Plants swap grippers on this robot several times a week. The piece they bolt them to is yours. Origin: centre of the gripper face, x the long way.

- Gripper: flat back; four M10 screws at x = ±150, y = ±32; dowels of 10 mm at x = -75 and 8 mm at x = +75, so it fits one way only.
- Behind: carriers with M8 threads, 18 mm deep, at x = ±110 and ±13, y = ±19. Screws can enter only from the gripper side.
- Air: two couplings on the back at x = -135, y = ±14, with M10 shanks 22 mm long; the air must come out at the gripper face.
- A hand knob with a 14 mm M8 stud on each end.
- Load: 35 kg, 150 mm ahead of the face; 170 N m about x if the robot runs into its end stop.

We need 60 a year, light, and fit for oily hands.

Everything meets in this plate from four directions, so it is milled from one block of 6061-T6, 370 x 100 x 50 mm, about 4.5 kg.

The gripper must sit flat, so the eight M8 screws sink into counterbores. Their heads bear 25 mm from the back face, and M8 x 40 screws then reach 15 mm into the carriers.

The gripper's four screws run in steel wire inserts, M10 x 20 mm, in holes tapped 22 mm deep. Bare threads of that depth would be strong enough, but they would wear: three swaps a week are 150 a year, too many for bare aluminium, and stripped threads can drop the gripper. At the end stop a pair sees 170/0.064 = 2.7 kN, 1.3 kN a screw. The 10 mm dowel has a round hole of 10.02 mm and the 8 mm dowel a slot along x, 8.02 mm wide and 9 mm long, both 14 mm deep, so that grippers slide on by hand. With two round holes some would jam: with m6 dowels they would take up at most 0.014 mm of error in the 150 mm between them, and an aluminium gripper 10 degrees colder than the plate is already 0.035 mm short. The slot takes up 0.49 mm each way.

Each air port is threaded M10 for 25 mm from the back and continues as an 8.5 mm hole to the face, with no hose on the gripper side. A plain hole would leak between the faces, so each has a recess in the gripper face, 13.8 mm in diameter and 1.5 mm deep, for a 10 x 2 mm nitrile O-ring. The gripper's flat back squeezes the ring by 0.5 mm; the recess is 0.2 mm smaller than the ring, and so holds it while the gripper is off. A groove 90 mm wide and 14 mm deep crosses the face, and one long edge has a shallow 22 mm recess.

The model, in CadQuery:

```python
"""Tool plate. The centre of the gripper face is at (0, 105, -30) here, and that face looks toward -z."""

import cadquery as cq

CLEAR = {3: 3.4, 4: 4.5, 5: 5.5, 6: 6.6, 8: 9, 10: 11, 12: 13.5, 16: 17.5, 20: 22}
PITCH = {3: 0.5, 4: 0.7, 5: 0.8, 6: 1, 8: 1.25, 10: 1.5, 12: 1.75, 16: 2, 20: 2.5}
CAP_HEAD = {3: 5.5, 4: 7, 5: 8.5, 6: 10, 8: 13, 10: 16, 12: 18, 16: 24, 20: 30}
SLIP = 0.02
PIVOT = (105, 85)
TOOL, TOOL_Z, TOOL_CHEEK_X, TOOL_CHEEK_T = (370, 100), (-30, 20), 100, 20
TOOL_PINS = {-75: 10, 75: 8}  # unequal dowels on the tool let it go on one way only
PIN_SLOT = 9  # length of the second dowel's slot, which takes up errors in the dowels' spacing
WIRE_INSERT = (11.95, 10.4)  # the tapped hole for an M10 insert: outside of its thread, and its drill
SEAL_SEAT = (13.8, 1.5)  # for a 10 x 2 O-ring

TOOL_NOTCH, TOOL_GRIP = (90, 14), 25
TOOL_SCREW_X = TOOL_CHEEK_X + TOOL_CHEEK_T / 2
TOOL_SCREWS = [(x, y) for x in (-TOOL_SCREW_X, TOOL_SCREW_X, -13, 13) for y in (-19, 19)]
TOOL_COUPLERS = [(-135, -14), (-135, 14)]

y, face = PIVOT[0], TOOL_Z[0]
thickness = TOOL_Z[1] - face
(x, d), (slot_x, slot_d) = TOOL_PINS.items()

gripper_face = cq.Workplane(cq.Plane(origin=(0, y, face), xDir=(1, 0, 0), normal=(0, 0, -1)))
top_face = cq.Workplane("XY", origin=(0, y, TOOL_Z[1]))
front_face = cq.Workplane("XZ", origin=(0, y - TOOL[1] / 2, 2))

notch = cq.Workplane("XY", origin=(0, y, face)).rect(TOOL_NOTCH[0], TOOL[1]).extrude(TOOL_NOTCH[1])
pin_slot = (
    cq.Workplane("XY", origin=(slot_x, y, face))
    .rect(PIN_SLOT, slot_d + SLIP)
    .extrude(14)
    .edges("|Z")
    .fillet(3)
)

result = (
    cq.Workplane("XY", origin=(0, y, face))
    .rect(*TOOL)
    .extrude(thickness)
    .edges("|Z")
    .fillet(12)
    .cut(notch)
    .copyWorkplane(gripper_face)
    .pushPoints(TOOL_SCREWS)
    .cboreHole(CLEAR[8], CAP_HEAD[8] + 1, thickness - TOOL_GRIP)
    # M10 x 20 steel wire inserts for the tool's four screws
    .copyWorkplane(gripper_face)
    .rarray(300, 64, 2, 2)
    .cboreHole(WIRE_INSERT[1], WIRE_INSERT[0], 22, depth=22 + 3 * PITCH[10])
    .copyWorkplane(gripper_face)
    .pushPoints([(x, 0)])
    .hole(d + SLIP, 14)
    .cut(pin_slot)
)

# tapped holes for the knobs
for side in (-1, 1):
    end_face = cq.Workplane(
        cq.Plane(origin=(side * TOOL[0] / 2, y, sum(TOOL_Z) / 2), xDir=(0, 1, 0), normal=(side, 0, 0))
    )
    result = (
        result.copyWorkplane(end_face)
        .pushPoints([(0, 0)])
        .cboreHole(8 - PITCH[8], 8, 16, depth=16 + 3 * PITCH[8])
    )

result = (
    result.copyWorkplane(top_face)
    .pushPoints(TOOL_COUPLERS)
    .cboreHole(10 - PITCH[10], 10, 25)  # air passes through to the tool
    .copyWorkplane(gripper_face)
    .pushPoints(TOOL_COUPLERS)
    .hole(*SEAL_SEAT)  # in the gripper face
    .copyWorkplane(front_face)
    .pushPoints([(0, 0)])
    .hole(22, 6)
)
```
